An air cylinder stands on two lugs in the middle of a 5 mm stainless base plate and pushes down with 3270 N. This part must carry that thrust sideways to two uprights, so that the plate doesn't bend.

- Datum: the plate's top face and the middle plane between the uprights.
- Uprights: inner faces at x = ±92 mm, 40 mm deep from front to rear.
- Lugs: 6 mm thick, centred at x = ±16 mm. Their front edges are upright and straight for 70 mm above the plate, and lie 5 mm ahead of the uprights' rear faces.
- The thrust comes at each of 250 visits a day, for ten years.
- Hosed down, ammonia in the air.
- Quantity: 100 a year.

The rib is a short beam on edge between the uprights. Each lug brings 1635 N, 76 mm from its upright, which makes 124 N m. A plate 6 mm thick and 70 mm high has a section modulus of 4900 mm³, so it sees 25 MPa, a low range for a part that is loaded at every visit. Left to the base, a 100 mm strip of 5 mm plate would see about 300 MPa.

The height equals the lugs' straight edges, so these can be welded to it over their full length. The rib is 184 mm long and fills the gap between the uprights.

It is a plain rectangle with 3 mm corners, laser-cut from 304 to match the parts that it is welded to, and passivated afterwards. It needs no folds or holes.

CAD program (FreeCAD, mm):

```python
"""Base rib.

x runs across from the middle plane between the uprights, y forward, z up.
The origin is not on the plate: its top face lies at z = 1862.15, and the lugs' front edges at y = -990.
"""

import FreeCAD as App
import Part
from FreeCAD import Vector

GATE_PIPE_D = 48.3
GATE_Z = 1833
GATE_TOP = GATE_Z + GATE_PIPE_D / 2
LUG_PLATE = 6
BASE_T = 5
BASE_TOP = GATE_TOP + BASE_T
UPRIGHT_GAP = 184
STAND_HALF, RIB_H = 30, 70  # a rib carries the main cylinder's thrust to the front uprights
MAIN_FOOT = -1020 + 2016j

y = MAIN_FOOT.real + STAND_HALF

plate = Part.makeBox(UPRIGHT_GAP, LUG_PLATE, RIB_H, Vector(-UPRIGHT_GAP / 2, y, BASE_TOP))
corners = [e for e in plate.Edges if e.BoundBox.YLength > LUG_PLATE / 2]
result = plate.makeFillet(3, corners)
Part.show(result)
```
